Front half of a handheld meter's case; it carries everything inside but the battery. Datum: parting plane z = 0, tail y = 0, centreline x = 0; mm.

- Rear shell: meets it at z = 0; four 2.5 x 10 screws, heads at z = -3, at (±9, 13.5) and (±21, 140).
- Board: front face at z = 6.4; 2.2 x 6.5 screws at (±11, 79) and (±14, 140).
- Window: flange 42 x 30.5 centred at y = 119.75, front at z = 14; view 37.5 x 23.8 at y = 119.
- Elliptical keys: 10.4 x 17.2 at (0, 86.6); 12 x 8 at (±13.5, 95.1), leaning 40°. Their 1 mm mat on the board needs clamping.
- Nose parts on the axis x = z = 0: two 2 mm flanges meeting at y = 150; ring 21 across, with 23.2 x 4.4 keys; behind it the optics holder's tubes, 10.4 across at x = -5 and 8.6 across at x = 3.7.
- Plug: left side, y = 116.4, z = 0, opening 10 x 9.
- A soft 1 mm grip surrounds the hard face, flush with it, and the seat of the warning label, a triangle with corners at (±6.2, 146.6) and (0, 156.6).
- Load: 10 N sideways at y = 207; 30 N along the nose axis, toward the tail. Workshop dust. 20,000 a year.

One piece has to locate board, window, keys and nose, so I mould it in ABS with its inner seats facing the parting plane. The nose and plug openings lie on that plane, and the tool pulls straight. The plug's opening also cuts the tongue. With round ends there too, the tongue's ends would lean in by 0.26 mm each at the tip and lock on the core, so I cut the tongue square, 10 mm wide through its whole height.

The wall is 2.05 mm under the soft grip and 3.05 mm in the face, which rises 1 mm to lie flush with it. A tongue 1 mm thick and 1.5 mm high enters the rear shell and closes the joint to dust.

Screw bosses are 2.1 times the screw's diameter, with pilots of 0.73 times. The case screws bite 7 mm. The board's bosses end at z = 6.4, where the board rests.

Eight posts, 2 mm across, end 0.85 mm above the board and squeeze the mat by 0.15 mm. Key holes leave 0.25 mm all round. The window has a flat seat, and the opening flares toward the face.

Two 1.2 mm cross ribs stand 4.3 mm apart and take both nose flanges with 0.15 mm at each side for cement. They carry the side load and the push along the axis into the shell.

CAD program (CadQuery, mm):

```python
"""Front shell."""

import cadquery as cq
import math

LENGTH, NOSE_R = 160, 1.5
WALL, SKIN, TONGUE, RIB, PLAY = 1.8, 1, 1.5, 1.2, 0.1
TONGUE_PLAY = 0.25
DRAFT, RIB_DRAFT = math.tan(math.radians(2)), 0.6  # slope of the sides, degrees on ribs and bosses
REACH = 24  # beyond either outer surface
ROWS = [(-0.2, 1.5, 1, 2.2, 1.4, 2.4, 0), (0.6, 5.5, 3.5, 2.2, 5.1, 2.4, 0), (2.5, 10, 6.2, 2.3, 9.3, 2.6, 0),  # tail
        (6, 14.6, 9, 2.4, 13.5, 2.8, 0), (12.5, 19.2, 11.6, 2.5, 17.7, 3.2, 0), (21, 22.1, 13.2, 2.6, 20, 3.5, 0),
        (34, 24.4, 14.2, 2.6, 20.5, 3.5, 0), (51, 25.3, 14.5, 2.6, 20.5, 3.5, 0), (63, 24.5, 14.5, 2.7, 20.5, 3.5, 0),  # grip
        (77, 23.1, 14.5, 2.8, 20.5, 3.5, -0.6), (88, 24, 14.8, 3.2, 20.6, 3.5, -1.8), (97, 26.4, 15.7, 4, 21, 3.7, -2.9),  # waist
        (103.5, 29.2, 17.3, 4.9, 21.4, 4, -3.3), (107, 29.6, 17.5, 5, 21.5, 4, -3), (124, 29.5, 17.5, 5, 21.5, 4, 0),  # head
        (139, 29.1, 17.5, 5, 21, 4, 2.7), (142.5, 28.4, 17.3, 4.6, 20.4, 3.8, 2.9), (145.5, 26, 16.2, 3.9, 19.2, 3.4, 2.5),  # shoulders
        (149.5, 21.6, 15.1, 3.1, 17.3, 3, 1.4), (155, 17.2, 14.3, 2.5, 15.2, 2.5, 0.4), (163, 12.9, 13.2, 2.2, 12.8, 2.2, 0)]  # neck
BROW, BROW_CORNER, BROW_R, CHEEK = (0, 140.2), (23.4, 137.2), 2.8, (23.4, 104.5)
TEMPLE = [CHEEK, (22.8, 101.8), (21.4, 98.6)]
LOBE = [TEMPLE[-1], (20.2, 93), (15.5, 88.4)]
CHIN = [LOBE[-1], (13.9, 82), (12.5, 73), (12.2, 66), (12.8, 58), (14.3, 44), (13.5, 35), (11.5, 26.5), (7.6, 20), (4, 17.6), (0, 16.8)]
LABEL = [(-6.2, 146.6), (6.2, 146.6), (0, 156.6)]
VIEW, VIEW_Y, VIEW_R = (37.5, 23.8), 119, 0.8
BEZEL, BEZEL_BOW, BEZEL_Z = (43, 27.4), 1.1, (15.6, 17.6)
KEYS = {"memory": (-13.5, 95.1, 6, 4, -40), "measure": (0, 86.6, 8.6, 5.2, 90), "mode": (13.5, 95.1, 6, 4, 40)}
KEY_GAP = 0.25
MAT = 1
MAT_POSTS = [(0, 75.2), (0, 98.2), *((way * x, y) for x, y in ((8, 86.6), (9, 100.4), (20.2, 100.6)) for way in (-1, 1))]
POST_D, MAT_SQUEEZE = 2, 0.15  # the posts clamp the mat round each key
SEAT_Z = 14
GLASS = (42, 30.5)
GLASS_Y = 119.75
FRAME_WALL = 1.5
BOARD_Z = 6.4
SOCKET_X = -25.7
SOCKET_Y = 116.4
SOCKET_OPENING = (10, 9)
CASE_SCREW, CASE_PILOTS = (2.5, 10), (7.7, 12.5)
CASE_SCREWS = [(way * x, y) for x, y in ((9, 13.5), (21, 140)) for way in (-1, 1)]
BOARD_SCREW, BOARD_PILOTS = (2.2, 6.5), (11.9, 14.4)
BOARD_SCREWS = [(way * x, y) for x, y in ((11, 79), (14, 140)) for way in (-1, 1)]
BOSS, PILOT = 2.1, 0.73  # times the screw's diameter
RING_Z, RING_D, RING_KEY = 150, 21, (23.2, 4.4)
FLANGE_T = 2
LASER = (8, 11)
LASER_X = -5
LENS_D = 7
LENS_X = 3.7
HOLDER_TUBES = [(LASER_X, LASER[0] + 2 * RIB), (LENS_X, LENS_D + 1.6)]


def even_rows(count=58):
    """ROWS at even steps along the outline, on curves that never overshoot them."""
    steps = [math.hypot(b[0] - a[0], b[1] - a[1]) for a, b in zip(ROWS, ROWS[1:])]
    starts = [sum(steps[:i]) for i in range(len(steps) + 1)]
    rates = [[(v - u) / h for u, v in zip(a, b)] for a, b, h in zip(ROWS, ROWS[1:], steps)]
    slopes = [rates[0], *([2 * p * q / (p + q) if p * q > 0 else 0 for p, q in zip(a, b)] for a, b in zip(rates, rates[1:])), rates[-1]]
    for s in (starts[-1] * i / (count - 1) for i in range(count)):
        k = max(i for i in range(len(steps)) if starts[i] <= s)
        t, h = (s - starts[k]) / steps[k], steps[k]
        yield [(1 - t) ** 2 * ((1 + 2 * t) * a + t * h * p) + t * t * ((3 - 2 * t) * b + (t - 1) * h * q)
               for a, b, p, q in zip(ROWS[k], ROWS[k + 1], slopes[k], slopes[k + 1])]


def arch(row, count=24):
    """Points over one half of a section: a superellipse, bowed along the case, leaning in for draft, and run on past the parting."""
    y, half, depth, full, bow = row[0], row[1], row[2], row[3], row[6]
    for turn in (math.pi * i / count for i in range(-2, count + 3)):
        reach = (abs(math.cos(turn)) ** full + max(math.sin(turn), 0) ** full) ** (-1 / full)
        u, z = reach * math.cos(turn), reach * math.sin(turn) * depth
        yield cq.Vector(u * (half - DRAFT * z), y + bow * (1 - u * u) + DRAFT * z * (1 - y / LENGTH) ** 4, z)


def case(inset=0):
    """One solid half of the case, so far inside its outer surface."""
    grid = [list(arch(row)) for row in even_rows()]
    sections = []
    for before, row, after in zip([grid[0], *grid], grid, [*grid[1:], grid[-1]]):
        normals = [(b - a).cross(q - p).normalized() for a, b, p, q in zip(before[1:], after[1:], row, row[2:])]
        points = [p - n * inset for p, n in zip(row[1:], normals)]
        sections.append(cq.Wire.assembleEdges([cq.Edge.makeSpline(points, parameters=list(range(len(points))))]))
    # the skin over the open sections is the face with four sides
    skin = max(cq.Solid.makeLoft(sections).Faces(), key=lambda face: len(face.Edges()))
    ends = [(inset, 0), (LENGTH - inset, 0), (LENGTH - inset - 30 * DRAFT, 30), (inset + 30 * DRAFT, 30)]
    block = cq.Workplane("YZ", origin=(-40, 0, 0)).polyline(ends).close().extrude(80)
    parts = block.val().split(skin).Solids()
    half = cq.Workplane(obj=min(parts, key=lambda part: part.Volume()))
    return half if inset else half.faces(">Y").edges(">Z").fillet(NOSE_R)


def face_prism():
    """Where the hard shell stands through the grip: the face, and a seat for the label."""
    width, drop = BROW_CORNER[0], BROW[1] - BROW_CORNER[1]
    face = (
        cq.Workplane()
        .moveTo(*BROW)
        .radiusArc(BROW_CORNER, (width ** 2 + drop ** 2) / (2 * drop))
        .lineTo(*CHEEK)
        .threePointArc(*TEMPLE[1:])
        .threePointArc(*LOBE[1:])
        .spline(CHIN[1:], tangents=[(-0.3, -1), (-1, 0)], includeCurrent=True)
        .close()
        .extrude(REACH)
        .edges(cq.selectors.NearestToPointSelector((*BROW_CORNER, REACH / 2)))
        .fillet(BROW_R)
        .mirror("YZ", union=True)
    )
    return face.union(cq.Workplane().polyline(LABEL).close().extrude(REACH))


def posts(spots, d, start, end):
    """Round bosses or cores, d across at their start, that widen by their draft toward their end."""
    height = abs(end - start)
    pin = cq.Solid.makeCone(d / 2, d / 2 + height * math.tan(math.radians(RIB_DRAFT)), height,
                            cq.Vector(0, 0, start), cq.Vector(0, 0, end - start))
    return cq.Compound.makeCompound([pin.moved(cq.Location((x, y, 0))) for x, y in spots])


def openings():
    """What both shells leave open along their parting: the seats of nose ring and optics holder, and the way to the socket."""
    ring = cq.Workplane("XZ", origin=(0, RING_Z + 1, 0))
    depth = RING_Z - LENGTH - 1
    cuts = ring.circle(RING_D / 2 + PLAY).extrude(depth)
    cuts = cuts.union(ring.rect(RING_KEY[0] + 2 * PLAY, RING_KEY[1] + 2 * PLAY).extrude(depth))

    grow = 2 * PLAY
    holder = cq.Workplane("XZ", origin=(0, RING_Z - 1, 0)).rect(LENS_X - LASER_X, LENS_D + 2 * grow).extrude(4)
    for x, d in HOLDER_TUBES:
        holder = holder.union(cq.Workplane("XZ", origin=(x, RING_Z - 1, 0)).circle(d / 2 + grow).extrude(4))

    # round above the parting, but square below it, where it cuts only the tongue, whose ends must pull off the core
    socket = (
        cq.Workplane("YZ", origin=(SOCKET_X + 1, SOCKET_Y, 0))
        .rect(*SOCKET_OPENING)
        .extrude(-6)
        .edges("|X and >Z")
        .fillet(SOCKET_OPENING[1] / 2)
    )
    return cuts.union(holder).union(socket)


def rib(length):
    """A rib along x, from the parting up, that widens by its draft."""
    foot = RIB / 2
    top = foot + REACH * math.tan(math.radians(RIB_DRAFT))
    return cq.Workplane("YZ").polyline([(-foot, 0), (foot, 0), (top, REACH), (-top, REACH)]).close().extrude(length)


def nose_ribs():
    """Two cross ribs; the flanges of nose ring and optics holder lie between them, and are cemented to the front shell's."""
    low, high = [rib(60).translate((-30, RING_Z + way * (FLANGE_T + 1.5 * PLAY + RIB / 2), 0)) for way in (-1, 1)]
    return low.union(high)


def boss_webs():
    """Webs that tie the upper screw bosses to the wall."""
    left, right = [rib(10).rotate((0, 0, 0), (0, 0, 1), 30 if x > 0 else 150).translate((x, y, 0)) for x, y in CASE_SCREWS[2:]]
    return left.union(right)


def front_half(blank):
    """Hollows a solid front half, and gives it tongue, bosses, display opening and key holes."""
    hollow = case(SKIN + WALL + TONGUE_PLAY)
    room = (
        hollow
        .cut(nose_ribs())
        .cut(boss_webs())
        .cut(posts(CASE_SCREWS, BOSS * CASE_SCREW[0], 0, REACH))
        .cut(posts(BOARD_SCREWS, BOSS * BOARD_SCREW[0], BOARD_Z, REACH))
        .cut(posts(MAT_POSTS, POST_D, BOARD_Z + MAT - MAT_SQUEEZE, REACH))
    )
    # flat seat for the window
    room = room.cut(
        cq.Workplane(origin=(0, GLASS_Y, SEAT_Z))
        .box(GLASS[0] + 2 * FRAME_WALL, GLASS[1] + 2 * FRAME_WALL, 3, centered=(True, True, False))
    ).union(
        cq.Workplane(origin=(0, GLASS_Y, SEAT_Z - 2))
        .box(GLASS[0] + 4 * PLAY, GLASS[1] + 4 * PLAY, 2, centered=(True, True, False))
    )

    x, y = BEZEL[0] / 2, BEZEL[1] / 2
    cuts = (
        cq.Workplane(origin=(0, VIEW_Y, BEZEL_Z[0]))
        .rect(*VIEW)
        .workplane(offset=BEZEL_Z[1] - BEZEL_Z[0])
        .moveTo(-x, -y)
        .threePointArc((0, -y - BEZEL_BOW), (x, -y))
        .lineTo(x, y)
        .threePointArc((0, y + BEZEL_BOW), (-x, y))
        .close()
        .loft(ruled=True)
    )
    cuts = cuts.union(cq.Workplane(origin=(0, VIEW_Y, BEZEL_Z[0])).rect(*VIEW).extrude(-3).edges("|Z").fillet(VIEW_R))
    for x, y, long, short, lean in KEYS.values():
        cuts = cuts.union(
            cq.Workplane(origin=(x, y, BOARD_Z + 3)).ellipse(long + KEY_GAP, short + KEY_GAP, rotation_angle=lean).extrude(10)
        )
    for spots, (d, _), floors, mouth in ((CASE_SCREWS, CASE_SCREW, CASE_PILOTS, 0), (BOARD_SCREWS, BOARD_SCREW, BOARD_PILOTS, BOARD_Z)):
        for pair, floor in zip((spots[:2], spots[2:]), floors):
            cuts = cuts.union(posts(pair, PILOT * d, floor, mouth))

    # tongue
    outer, inner = [cq.Solid.extrudeLinear(body.faces("<Z").val(), cq.Vector(0, 0, -TONGUE))
                    for body in (case(WALL + TONGUE_PLAY), hollow)]
    tongue = cq.Workplane(obj=outer).cut(cq.Workplane(obj=inner))

    return blank.cut(room).union(tongue).cut(openings()).cut(cuts)


def make_front_shell():
    blank = face_prism().intersect(case()).union(case(SKIN))
    return front_half(blank)


result = make_front_shell()
```
